The nose camera of a quadcopter needs a holder on its right side that also shields it in a crash and keeps vibration out of the picture. x is left of the middle plane, y rearward, z up from the ground.

A round post, 5 mm across, stands at x = -15.2, y = -91.3 between two plates, from z = 7 to 37. The holder goes onto it from above before the upper plate is fitted. The camera's side face lies at x = -9.5, with an M2 thread 4.5 mm deep at y = -83, z = 22. One M2 × 6 screw with a 0.5 mm spring washer goes in there from outside; the camera tilts about it by hand and stays where it is set. The lens reaches 16.5 mm ahead of the screw.

Propeller tips pass at x = -23.8. 1,000 a year.

It has to be soft enough to damp and tough enough to crash on, so it is moulded in TPU. It fills the 30 mm between the plates and is 9.7 mm thick, which leaves 4.6 mm to the propeller tips.

A 2.6 mm web lies against the camera. The screw passes through it and the washer and still gets 2.9 mm of thread; its pull on the web gives the friction that holds the tilt. Outside the web the part is hollow, open outward and to the rear, so a key reaches the screw and the mould's core draws straight out on 0.7° of draft.

Above and below the hollow a 6 mm thick block remains, bored 5.05 mm for the post. Held at two heights, the cheek can't rock. The front wall comes to y = -104.5, 5 mm ahead of the level lens, so the TPU strikes first. Its outer front edge is chamfered.

The model, in CadQuery:

```python
"""Right cheek."""

import math
import cadquery as cq

DRAFT = 0.7
M2_CLEAR = 2.2
ARM_Z = 7
TOP_T = 2
POST_D = 5
LONG_POST = 30
TOP_Z = ARM_Z + LONG_POST
ROOF_Z = TOP_Z + TOP_T
END_POST_X = 15.2
NOSE_POST_Y = -91.3
CAMERA_W = 19
CAMERA_Y = -83
CAMERA_Z = 22
CHEEK_T, CHEEK_WEB, CHEEK_FACET, SLEEVE_D = 9.7, 2.6, 1.8, POST_D + 0.05
CHEEK = [(-97, ARM_Z), (-84, ARM_Z), (-83, 13), (-77, 19), (-77, TOP_Z), (-98, TOP_Z), (-104.5, 24), (-104.5, 20.5)]
CHEEK_HOLLOW = [(-95.5, 31), (-100.5, 22), (-95.5, 13), (-87, 13), (-85, 0), (-70, 0), (-70, 44), (-85, 44), (-87, 31)]


def drafted(corners, x, height, draft):
    """A prism along +x with sharp corners (y, z), narrowing by the draft angle."""
    base = cq.Wire.makePolygon([cq.Vector(x, y, z) for y, z in corners], close=True)
    end = base.offset2D(-height * math.tan(math.radians(draft)), "intersection")[0]
    return cq.Workplane(obj=cq.Solid.makeLoft([base, end.translate(cq.Vector(height, 0, 0))]))


def make_left_cheek():
    """In the frame's coordinates. It slides over the standoff, and its web carries the camera."""
    inside = CAMERA_W / 2
    sleeve = cq.Workplane("XY").center(END_POST_X, NOSE_POST_Y).circle(SLEEVE_D / 2).extrude(ROOF_Z)
    camera_hole = (
        cq.Workplane("YZ", origin=(inside, 0, 0))
        .center(CAMERA_Y, CAMERA_Z)
        .circle(M2_CLEAR / 2)
        .extrude(CHEEK_WEB)
    )
    return (
        drafted(CHEEK, inside, CHEEK_T, DRAFT)
        .faces(">X")
        .edges()
        .filter(lambda e: e.Center().y < CHEEK[0][0])
        .chamfer(CHEEK_FACET)
        .cut(drafted(CHEEK_HOLLOW, inside + CHEEK_WEB, CHEEK_T, -DRAFT))
        .cut(sleeve)
        .cut(camera_hole)
    )


result = make_left_cheek().mirror("YZ")
```
